- Needed: 50,000 a year, for a reusable 1 litre centrifuge bottle of stiff, clear plastic. The cap closes its mouth leak-tight with no other piece.
- Datum: neck axis and rim plane; depths run down from the rim.
- Rim: flat from 56.8 to 59.4 mm across. Inside it a 15° seat narrows to 54.4 mm at 4.5 mm depth.
- Neck: 60 mm, with a one-start right-hand thread, 62.4 mm crest, 4.23 mm pitch. Its 10° load flank faces down, starts 3.6 mm deep at +x and runs 1.75 turns.
- Room: the neck starts to flare into the shoulder at 16 mm depth; 3 mm above the rim.
- Gloved hand: tight at 3 N m, off within two turns, no stripping at 5 N m.
- Spin: 3,000 g towards the neck.
- Sealed at -40 °C; autoclaved loose at 121 °C; touches the sample.
- Our moulds release inside threads up to 1 mm deep.

With no gasket allowed, the cap must seal by its own shape. PP is softer than the neck and stands 121 °C, so a thin ring of it wedges into the seat. Its knee, 2.8 mm below the rim, is 55.8 mm across against 55.3 mm: 0.25 mm of squeeze a side, enough to leave some at -40 °C. A bead 58 mm across then lands on the rim, stops the cap and carries it in the spin.

The cap is injection-moulded through a gate in the middle of the top, with walls near 2 mm. Its thread is 1 mm deep, as the moulds allow, and still overlaps the neck's by 0.75 mm. With 1.5 turns engaged, the cap is off within two. The thread runs on into the ceiling so that the core can unscrew; 24 notches in the lower edge hold the cap meanwhile, ending short of the core.

Ninety ribs, 0.5 mm proud, give a gloved hand its grip. The skirt ends 13 mm below the rim, clear of the shoulder.

The part in CadQuery (millimetres):

```python
"""Cap, upright, with its lower edge on z = 0 and the bottle's rim at z = 13.

HEIGHT, CAP_Z, RIM_Z and THREAD_Z count up from the bottle's base.
"""

from math import pi, radians, tan
import cadquery as cq

HEIGHT = 177
NECK_D = 60  # the thread stands outside the neck's full wall
PITCH = 4.23
TURNS = 1.5  # engaged when the cap is tight
CAP_TURNS = 3  # runs into the ceiling, so that the core can unscrew
THREAD_DEPTH = 1.2
CAP_THREAD_DEPTH = 1
THREAD_PLAY = 0.5  # on the diameter at the cap's mouth; the draft leaves 0.35 at the top turn
CREST_W = 1
LOAD_FLANK = 10
BACK_FLANK = 45
RUN_OUT_R = 4  # each end of a thread curves into its wall
RUN_OUT_ANGLE = 50
RIDGE_FOOT = 0.3  # how far a thread's section reaches into its wall
THREAD_Z = 170.4  # load flank at the neck thread's start, which leaves 1.2 of plain neck under the rim, exact size
WALL = 2.8
RIM_Z = 174
MOUTH_D = NECK_D - 2 * WALL
SEAT_H = 4.5  # tapered seat for the cap's sealing ring, cut deeper than the blown bore strays
SEAT_ANGLE = 15
SEAT_D = MOUTH_D + 2 * SEAT_H * tan(radians(SEAT_ANGLE))
CAP_D = 68.2
CAP_H = 16
CAP_Z = HEIGHT - CAP_H
SKIRT_D = 67
BAND_H = 1.5
EDGE_R = 2
DRAFT = 0.6
PANEL_D = 61
PANEL_DEPTH = 0.4
PANEL_WALL = 2.1
DIMPLE_D = 10
DIMPLE_DEPTH = 0.5
GATE_D = 2
RIBS = 90
RIB_R = 0.8
RIB_CIRCLE_D = 66.4
NOTCHES = 24  # hold the cap while its core unscrews
NOTCH_W = 1.5
NOTCH_H = 0.8
NOTCH_DEPTH = 1.8  # from the outside, so that it ends short of the turning core
NOTCH_DRAFT = 10
LEAD_IN_D = 63.6  # chamfer that centres the cap on the neck
LEAD_IN_H = 1
CORNER_R = 1.2  # between skirt and ceiling
ROOT_R = 0.4  # at the sealing ring's root
CEILING = CAP_H - PANEL_DEPTH - PANEL_WALL
CAP_BORE = NECK_D + 2 * THREAD_DEPTH + THREAD_PLAY  # at the start of its thread
CAP_THREAD_Z = THREAD_Z - TURNS * PITCH + (CAP_BORE - NECK_D) / 2 * tan(radians(LOAD_FLANK)) - CAP_Z  # flank on flank
SQUEEZE = 0.25  # a side
KNEE_DEPTH = 2.8  # below the rim
RING_WALL = 0.7  # at the knee
RING_NOSE = 0.5  # lead-in below the knee
RING_TIP = 0.5
RING_DRAFT = 3  # thickens the ring toward its root
KNEE_D = SEAT_D - 2 * KNEE_DEPTH * tan(radians(SEAT_ANGLE)) + 2 * SQUEEZE
KNEE_Z = RIM_Z - KNEE_DEPTH - CAP_Z
BEAD_D = 58
BEAD_W = 0.5
BEAD_FOOT = 0.8
BEAD_Z = RIM_Z - CAP_Z


def cap_thread():
    """Winds up with its load flank on top, starting TURNS further round than the neck's."""
    root = CAP_BORE / 2
    load, back = tan(radians(LOAD_FLANK)), tan(radians(BACK_FLANK))
    foot, crest = root + RIDGE_FOOT, root - CAP_THREAD_DEPTH
    crest_z, high = -CAP_THREAD_DEPTH * load, CAP_THREAD_DEPTH + RIDGE_FOOT

    def section(z):
        return cq.Workplane("XZ", origin=(0, 0, z)).polyline([
            (foot, crest_z + high * load), (crest, crest_z), (crest, crest_z - CREST_W),
            (foot, crest_z - CREST_W - high * back)]).close()

    helix = cq.Wire.makeHelix(PITCH, CAP_TURNS * PITCH, root)
    # The run-outs turn about an axis square to the helix
    low, high_end = (root + RUN_OUT_R, 0, 0), (root + RUN_OUT_R, pi * CAP_BORE, PITCH)
    thread = (
        section(0).sweep(cq.Workplane(obj=helix), isFrenet=True)
        .union(section(0).revolve(RUN_OUT_ANGLE, low, high_end))
        .union(section(CAP_TURNS * PITCH).revolve(RUN_OUT_ANGLE, high_end, low))
        .rotate((0, 0, 0), (0, 0, 1), -360 * TURNS)
        .translate((0, 0, CAP_THREAD_Z))
    )
    return thread.intersect(cq.Workplane("XY").circle(CAP_D / 2).extrude(CEILING + RIDGE_FOOT))


def grip_rib():
    """One grip rib: a drafted round with a domed top."""
    top = CAP_H - EDGE_R - RIB_R
    top_r = RIB_R - (top - BAND_H) * tan(radians(DRAFT))
    return (
        cq.Workplane("XZ")
        .moveTo(0, BAND_H)
        .lineTo(RIB_R, BAND_H)
        .lineTo(top_r, top)
        .tangentArcPoint((0, top + top_r), relative=False)
        .close()
        .revolve(360, (0, 0, 0), (0, 1, 0))
    )


def skirt_notches():
    """The room of the notches in the skirt's edge."""
    return (
        cq.Workplane("XY")
        .polarArray(CAP_D / 2, 0, 360, NOTCHES)
        .rect(2 * NOTCH_DEPTH, NOTCH_W)
        .extrude(NOTCH_H, taper=NOTCH_DRAFT)
    )


lean = tan(radians(DRAFT))
band, skirt, lead_in, knee, bead = CAP_D / 2, SKIRT_D / 2, LEAD_IN_D / 2, KNEE_D / 2, BEAD_D / 2
edge = skirt - (CAP_H - BAND_H) * lean
inside_low, inside_high = (CAP_BORE / 2 - (z - CAP_THREAD_Z) * lean for z in (LEAD_IN_H, CEILING))
panel = CAP_H - PANEL_DEPTH
ring_lean = (CEILING - KNEE_Z) * tan(radians(RING_DRAFT))
bore = knee - RING_WALL
dimple_r = ((DIMPLE_D / 2) ** 2 + DIMPLE_DEPTH ** 2) / (2 * DIMPLE_DEPTH)

half = cq.Sketch().polygon([
    # Top and skirt
    (0, panel), (PANEL_D / 2 - PANEL_DEPTH, panel), (PANEL_D / 2, CAP_H), (edge, CAP_H), (skirt, BAND_H),
    (band - BAND_H * lean, BAND_H), (band, 0), (lead_in, 0),
    (inside_low, LEAD_IN_H), (inside_high, CEILING),
    # Sealing bead
    (bead + BEAD_FOOT / 2, CEILING), (bead + BEAD_W / 2, BEAD_Z), (bead - BEAD_W / 2, BEAD_Z),
    (bead - BEAD_FOOT / 2, CEILING),
    # Sealing ring
    (knee + ring_lean, CEILING), (knee, KNEE_Z), (bore + RING_TIP, KNEE_Z - RING_NOSE),
    (bore, KNEE_Z - RING_NOSE), (bore - ring_lean, CEILING),
    (0, CEILING), (0, panel),
])
for r, z, radius in (
    (edge, CAP_H, EDGE_R),
    (inside_high, CEILING, CORNER_R),
    (knee + ring_lean, CEILING, ROOT_R),
    (bore - ring_lean, CEILING, ROOT_R),
):
    half = half.reset().vertices(cq.selectors.NearestToPointSelector((r, z, 0))).fillet(radius)
half = half.reset()

rib = grip_rib().val()
ribs = (
    cq.Workplane("XY")
    .polarArray(RIB_CIRCLE_D / 2, 0, 360, RIBS)
    .eachpoint(lambda loc: rib.moved(loc), True)
)

cap = (
    cq.Workplane("XZ")
    .placeSketch(half)
    .revolve(360, (0, 0, 0), (0, 1, 0))
    .cut(cq.Workplane("XY").sphere(dimple_r).translate((0, 0, panel - DIMPLE_DEPTH + dimple_r)))
    .union(cap_thread())
)
# Gate pip in the dimple
cap = cap.union(cq.Workplane("XY", origin=(0, 0, CEILING)).circle(GATE_D / 2).extrude(CAP_H - CEILING))
cap = cap.union(ribs).cut(skirt_notches())

result = cap
```
